This rod carries 3.1 kN of thrust from an air piston to the tail of a clamp lever, in coolant and chips. From its lower end face: the bottom 4.5 mm sits in a 20 mm recess of the piston, and an M10 screw reaches 14.7 mm into the rod. Above the piston the rod slides 36 mm through a 20 mm bronze bush and a rubber lip seal. An 8 mm cross pin lies at 75.6 mm. The lever straddles the rod there with a 10 mm slot that closes 15.5 mm from the pin, and its tail corners sweep a 14.2 mm radius as it swings from 68° above level to 6° below. With the piston down, the seal's housing ends at 57.5 mm. 2,000 rods are made a year.

A lip seal in dirty surroundings wants a hard, smooth shaft, so the rod is C45, ground to 19.93 mm, hard chromed and polished to 19.96 mm. The lower end tapers at 30° to pass the seal without cutting it.

The top becomes a tongue 9.8 mm thick, 0.2 mm less than the slot. Its flats start 15 mm below the pin. That clears the lever's tail by 0.8 mm, and at 60.6 mm they stay 3 mm above the seal's housing, so no edge enters the seal. The tongue ends 11.5 mm above the pin; with its chamfered corners it turns inside the slot's closed end with about 1 mm to spare. The pin hole is reamed through the flats. The M10 thread is 17.5 mm deep, about 3 mm more than the screw uses.

The part in CadQuery (millimetres):

```python
"""Rod 63."""

import math
import cadquery as cq

# Body
height = 77
# Mounting holes, alike at both ends
pitch = 60
# Covers
top_stop = 13  # hub of the rod cover, below the body's top
# Piston and rod
stroke = 35
piston_length = 15
piston_m = 10
piston_screw_length = 25
rod_d = 20
slot = 10
tongue_above = 11.5  # from the rod pin
tongue_below = 15
# Lever
lever = 29.5  # rod pin to fulcrum
open_angle = 68  # above level, with the rod fully in; the stroke then reaches work 3 degrees below level
pin_d = 8
link_length = 35
# Bracket
base_pin = 20  # above the body

OVERTRAVEL = 1  # within the stroke's tolerance of +1.4/0; the work stops the arm before the cover stops the piston
LEAD, DRILL_POINT = 0.3, 140
SEAL_LEAD_ANGLE = 30
TONGUE_PLAY = 0.2
ROD_PLAY, CHROME = 0.04, 0.015  # the plated rod is ROD_PLAY under its nominal size; it is drawn as ground, without the chrome
ROD_RECESS = 4.5
TONGUE_CHAMFER = 0.8
ROD_CHAMFER = 0.5
THREAD_PITCH = {5: 0.8, 6: 1, 8: 1.25, 10: 1.5}
TAP_DRILL = {5: 4.2, 6: 5, 8: 6.8, 10: 8.5}


def rod_pin_height(angle):
    """Where the rod pin is when the arm stands at angle above level."""
    offset = base_y - lever * math.cos(math.radians(angle))
    return base_z + math.sqrt(link_length ** 2 - offset ** 2) - lever * math.sin(math.radians(angle))


def ramp(lead):
    """The length of a lead-in for a seal."""
    return lead / math.tan(math.radians(SEAL_LEAD_ANGLE))


tongue = slot - TONGUE_PLAY
travel = stroke + OVERTRAVEL
bottom_stop = height - top_stop - travel - piston_length
ground_d = round(rod_d - ROD_PLAY - 2 * CHROME, 3)
rod_thread = piston_screw_length - piston_length + ROD_RECESS + 3
rod_drilled = rod_thread + 3 * THREAD_PITCH[piston_m]
base_y, base_z = pitch / 2, height + base_pin
rod_eye = round(rod_pin_height(open_angle) - bottom_stop - piston_length + ROD_RECESS, 1)
rod_length, neck_d = rod_eye + tongue_above, rod_d - 2 * ROD_CHAMFER

drill_r, cheek, shoulder = TAP_DRILL[piston_m] / 2, tongue / 2, rod_eye - tongue_below
shaft_r, neck_r = ground_d / 2, neck_d / 2
point = drill_r / math.tan(math.radians(DRILL_POINT / 2))

rod = (
    cq.Workplane("XZ")
    .polyline([
        (0, 0),
        (shaft_r - ROD_CHAMFER, 0),
        (shaft_r, ramp(ROD_CHAMFER)),
        (shaft_r, shoulder - shaft_r + neck_r),
        (neck_r, shoulder),
        (neck_r, rod_length - TONGUE_CHAMFER),
        (neck_r - TONGUE_CHAMFER, rod_length),
        (0, rod_length),
    ])
    .close()
    .revolve(360, (0, 0, 0), (0, 1, 0))
)

# the tongue's flats, with a lead-in for the arm's slot
flat = (
    cq.Workplane("XZ")
    .polyline([
        (cheek, shoulder),
        (rod_d, shoulder),
        (rod_d, rod_length),
        (cheek - LEAD, rod_length),
        (cheek, rod_length - LEAD),
    ])
    .close()
    .extrude(rod_d, both=True)
)
rod = rod.cut(flat).cut(flat.mirror("YZ"))

pin_hole = cq.Workplane("YZ", origin=(0, 0, rod_eye)).circle(pin_d / 2).extrude(tongue, both=True)
rod = rod.cut(pin_hole)
rod = rod.edges("%CIRCLE").edges(cq.selectors.RadiusNthSelector(0)).chamfer(LEAD)

# Thread for the piston screw
thread = (
    cq.Workplane("XZ")
    .polyline([
        (0, 0),
        (piston_m / 2, 0),
        (piston_m / 2, rod_thread),
        (drill_r, rod_thread),
        (drill_r, rod_drilled),
        (0, rod_drilled + point),
    ])
    .close()
    .revolve(360, (0, 0, 0), (0, 1, 0))
)

result = rod.cut(thread)
```
